Design the fixed front part of a floor robot's round top. It is the face people see and press, so no fastener may show. Datum: body centre on the deck's top face; x left, y rearward, z up, in mm.

- Deck: six cups, 5.1 across and 4 deep, with 2.4 holes through their 2 mm floors, at (±85, 22), (-70, -30), (70, -12) and (±30, -142).
- Turret: 72.9 across at z 1, centred at (0, -43).
- Two buttons, 17 across, at (±16, -107). Their 19.4 flanges top out at z 0.7 and must stay in.
- Two hinge pins, 4 across, along x at y 14, z -2, in open cradles from x ±93 to ±97. They must not lift.
- Lid behind: front edge at y 29.5, top at z 4, rim down to z 0. It turns on the hinge pins; when it is open, its arms, at x ±97 to ±102, stop under the panel's rear edge.
- Bumper rim in front: inner radius 159.5; it moves back by 4.

Indoor use; 100,000 a year.

A large visible face with bosses on its back suits injection-moulded ABS. The bumper's rim leaves a radius of 159.5 - 4 = 155.5. A panel that used all of it would have no gap at the nose to the rim when that is pushed right in, and could be struck. So its radius is 154.5, which leaves 1 mm. I ask the lid's designer to bring the lid's radius down from 155.5 to 154.5 too, so that the two edges stay in line. The plate lies from z 1 to 4, level with the lid, and its rear edge at y 28 leaves a 1.5 mm seam. The opening lid needs that much: the ends of its rim swing 15.63 from the pins' axis, and with a 1 mm seam the plate's top rear edge would lie at 15.65, so they would rub. Now it lies at 15.20, which clears them by 0.4.

A rim 1.8 wide and ribs 1.2 wide reach down the last millimetre to the deck, so a pressing hand doesn't dish the plate. Six bosses, 4.8 across, stand on the floors of the cups. Screws of 2.2 come up from below into 1.7 pilots, which end 2.7 under the face, so nothing shows.

The turret's hole is 74.4, nearly 0.8 clear all round. The button holes are 17.5 with a small chamfer; the plate around them traps the flanges with 0.3 of play. Two small feet end 0.1 above the hinge pins and keep them in their cradles.

The part in build123d (millimetres):

```python
"""Front panel. Here z is measured from the floor: the deck's top face, the brief's z 0, lies at 78."""

from build123d import *

DRAFT = 1
SMALL_BOSS = 4.8
SMALL_PILOT = 1.7
WIDTH = 341
DECK_TOP = 78
PANEL_R, PANEL_LOW, PANEL_TOP = 154.5, 79, 82  # the pushed-in bumper stays 1 mm away
SEAM_Y = 28  # clears the ends of the lid's rim as it opens
BUTTON_D = 17
BUTTONS = [(-16, -107), (16, -107)]
PANEL_SCREWS, PANEL_BOSS_Z = [(-85, 22), (85, 22), (-70, -30), (70, -12), (-30, -142), (30, -142)], 74
HINGE_Y = 14
HINGE_Z = 76
HINGE_X = 97
HINGE_PIN = 4
TURRET_Y = -43
CAP_HOLE = 74.4


def both(points):
    """Places on the left, and their mirror images on the right."""
    return [(side * x, y) for side in (1, -1) for x, y in points]


def rect(x0, x1, y0, y1, r=0):
    with BuildSketch() as outline:
        with Locations(((x0 + x1) / 2, (y0 + y1) / 2)):
            RectangleRounded(abs(x1 - x0), abs(y1 - y0), r) if r else Rectangle(abs(x1 - x0), abs(y1 - y0))
    return outline.sketch


def frame(at, length, width, r=0):
    return rect(at[0] - length / 2, at[0] + length / 2, at[1] - width / 2, at[1] + width / 2, r)


def discs(points, d):
    with BuildSketch() as outline:
        with Locations(*points):
            Circle(d / 2)
    return outline.sketch


def figure(*points, r=0, grow=0):
    """A closed outline; a point marked "arc" is the middle of an arc between its neighbours."""
    runs = [run for run in zip(points, points[1:] + points[:1], points[2:] + points[:2]) if len(run[0]) == 2]
    edges = [Edge.make_three_point_arc(a, b[:2], c) if len(b) == 3 else Edge.make_line(a, b) for a, b, c in runs]
    with BuildSketch() as outline:
        make_face(edges)
        if grow:
            offset(amount=grow, kind=Kind.INTERSECTION)
        if r:
            fillet(outline.vertices(), r)
    return outline.sketch


def drafted(outline, z0, z1, draft=DRAFT, plane=Plane.XY):
    """The outline at z0, drawn to z1 and narrowing on the way."""
    way, solids = Vector(0, 0, z1 - z0), []
    for face in outline.faces():
        prism = Solid.extrude(face.moved(Location((0, 0, z0))), way)
        if draft:
            prism = prism.draft([side for side in prism.faces() if abs(side.normal_at().Z) < 0.5], Plane((0, 0, z0), z_dir=way), draft)
        solids.append(prism.moved(plane.location))
    return solids


def pad(outline, z0, z1, draft=DRAFT, plane=Plane.XY, mode=Mode.ADD):
    add(drafted(outline, z0, z1, draft, plane), mode=mode)


def pocket(outline, mouth, floor, draft=DRAFT, plane=Plane.XY):
    pad(outline, mouth, floor, draft, plane, Mode.SUBTRACT)


def bosses(points, d, root, tip, draft=DRAFT):
    """Round bosses, d across at the tip."""
    pad(discs(points, d), tip, root, -draft)


def holes(points, d, z0, z1, plane=Plane.XY):
    pocket(discs(points, d), z0, z1, 0, plane)


def lead_in(points, d, mouth, depth, plane=Plane.XY):
    pocket(discs(points, d + 2 * abs(depth)), mouth, mouth + depth, 45, plane)


def revolved(*profile, arc=360, start=0):
    """An (r, z) profile turned about z."""
    face = figure(*profile).face().moved(Plane.XZ.location).rotate(Axis.Z, start)
    return Solid.revolve(face, arc, Axis.Z)


def spin(*profile, arc=360, start=0, mode=Mode.ADD):
    add(revolved(*profile, arc=arc, start=start), mode=mode)


HINGE_SEATS = both([(HINGE_X - 2.6, HINGE_Y)])


def top_disc(front, rear):
    """A share of the round top, with its rolled edge, and a rim that stands on the deck."""
    spin((0, PANEL_LOW), (PANEL_R - 1.9, PANEL_LOW), (PANEL_R - 1.8, DECK_TOP), (PANEL_R, DECK_TOP), (PANEL_R - 0.1, PANEL_TOP - 2), (PANEL_R - 0.7, PANEL_TOP - 0.6, "arc"), (PANEL_R - 2.1, PANEL_TOP), (0, PANEL_TOP))
    pad(rect(-WIDTH, WIDTH, front, rear), DECK_TOP, PANEL_TOP, DRAFT, mode=Mode.INTERSECT)


with BuildPart() as panel:
    top_disc(-WIDTH, SEAM_Y + 0.03)
    for x, front in both([(50, -140), (85, -118), (125, -82)]):
        pad(rect(x - 0.6, x + 0.6, front, SEAM_Y - 3), PANEL_LOW, DECK_TOP)
    for y, half in ((-90, 85), (5, 125)):
        pad(rect(-half, half, y - 0.6, y + 0.6), PANEL_LOW, DECK_TOP)
    for at in HINGE_SEATS:
        pad(frame(at, 1.4, 3), PANEL_LOW, HINGE_Z + HINGE_PIN / 2 + 0.1)
    bosses(PANEL_SCREWS, SMALL_BOSS, PANEL_LOW, PANEL_BOSS_Z)
    holes(PANEL_SCREWS, SMALL_PILOT, PANEL_BOSS_Z, PANEL_LOW + 0.3)
    holes([(0, TURRET_Y)], CAP_HOLE, PANEL_LOW, PANEL_TOP)
    holes(BUTTONS, BUTTON_D + 0.5, PANEL_LOW, PANEL_TOP)
    lead_in(BUTTONS, BUTTON_D + 0.5, PANEL_TOP, -0.3)

result = panel.part
```
